- The last piece of a six-axis arm, to which customers bolt their grippers.
- Tool side: ISO 9409-1-63-4-M6, that is four M6 on a 63 circle, a 40 H7 centring bore and a 6 mm dowel hole on the same circle.
- Arm side: a hub of 74 diameter that stands out 20 mm. It has six radial M5 threads, 13 mm from its foot, in a wall 8.5 thick.
- An 8 mm hose and a 4.5 mm cable come out of the hub's middle and go on into the tool; they twist by ±180°.
- A rubber strip 22 wide will be wound round the arm end to cover the screws.
- Load: 30 kg tool and carton, 157 N m peak about any axis.
- Wiped down daily; grippers are changed often.

The tool face is given, so the work lies in getting from it to the hub while leaving room for the lines. I turn the flange from 6061 bar, 51 long.

The arm end is a socket, 74 bore and 20 deep, with a neck of 85 for the strip. Six countersunk M5 × 12 go through its 5.5 mm wall and end 7 mm inside the hub's. At 157 N m each carries 157 / 0.037 / 6 = 707 N across. Behind the socket the bore narrows to 60, which leaves a ledge for the hub to land on and a chamber 12 deep where hose and cable can twist. They leave through a 30 mm hole.

The end wall is 19 thick, so the M6 threads can be 11 deep and blind, and no dirt gets in past them. The centring bore is 7 deep and the dowel hole 8. That hole is drawn at 6.02, which is 0.008 over the largest that the standard's 6 H7 allows; it must be reamed to 6 H7 instead. Anodising gives the face a hard skin against frequent gripper changes.

The part in CadQuery (millimetres):

```python
"""Tool flange."""

import cadquery as cq

PITCH = {3: 0.5, 4: 0.7, 5: 0.8, 6: 1, 8: 1.25, 10: 1.5, 12: 1.75, 20: 2.5}
CLEAR = {3: 3.4, 4: 4.5, 5: 5.5, 6: 6.6, 8: 9, 10: 11, 12: 13.5}
SUNK = 2.24  # head of ISO 10642 over its thread
SINK = 0.6  # countersunk heads lie this far under a round face
TIGHT = 0.02  # play of the tool's dowel in its hole
LEAD = 0.5  # lead-in chamfer

# the socket and its radial screws
neck_d, bore, depth = 85, 74, 20
neck = depth + 2
n, m, z = 6, 5, 13

FLANGE_D, FLANGE_LEN = 88, 51
TOOL_D, TOOL_PCD, TOOL_PILOT = 80, 63, 40  # ISO 9409-1-63-4-M6


def make_tool_flange():
    """Its face is ISO 9409-1-63-4-M6."""
    way = 30
    flange = (
        cq.Workplane("XZ")
        .polyline([
            (way / 2, 7 - FLANGE_LEN),
            (TOOL_PILOT / 2, 7 - FLANGE_LEN),
            (TOOL_PILOT / 2, LEAD - FLANGE_LEN),
            (TOOL_PILOT / 2 + LEAD, -FLANGE_LEN),
            (TOOL_D / 2 - LEAD, -FLANGE_LEN),
            (TOOL_D / 2, LEAD - FLANGE_LEN),
            (TOOL_D / 2, 6 - FLANGE_LEN),
            (FLANGE_D / 2 - 1, 6 - FLANGE_LEN),
            (FLANGE_D / 2, 7 - FLANGE_LEN),
            (FLANGE_D / 2, -neck),
            (neck_d / 2, -neck),
            (neck_d / 2, -LEAD),
            (neck_d / 2 - LEAD, 0),
            (bore / 2 + 1, 0),
            (bore / 2, -1),
            (bore / 2, -depth),
            (bore / 2 - 7, -depth),
            (bore / 2 - 7, 19 - FLANGE_LEN),
            (way / 2, 19 - FLANGE_LEN),
        ])
        .close()
        .revolve(360, (0, 0), (0, 1))
    )

    # countersunk radial screws, round the neck
    r = CLEAR[m] / 2
    top = SUNK * m / 2 + SINK + 0.5
    outside = neck_d / 2 + 0.5
    screw = (
        cq.Workplane("XZ")
        .polyline([
            (bore / 2 - 1, -z),
            (bore / 2 - 1, r - z),
            (outside - (top - r), r - z),
            (outside, top - z),
            (outside, -z),
        ])
        .close()
        .revolve(360, (0, -z), (1, -z))
    )
    for k in range(n):
        flange = flange.cut(screw.rotate((0, 0, 0), (0, 0, 1), 360 * (k + 0.5) / n))

    # blind threads, drilled two pitches deeper
    face = cq.Workplane("XY", origin=(0, 0, -FLANGE_LEN))
    spots = face.polarArray(TOOL_PCD / 2, 45, 360, 4)
    flange = flange.cut(spots.circle(6 / 2).extrude(11))
    flange = flange.cut(spots.circle((6 - PITCH[6]) / 2).extrude(11 + 2 * PITCH[6]))

    # the tool's dowel
    dowel = face.center(TOOL_PCD / 2, 0).circle((6 + TIGHT) / 2).extrude(8)
    return flange.cut(dowel)


result = make_tool_flange()
```
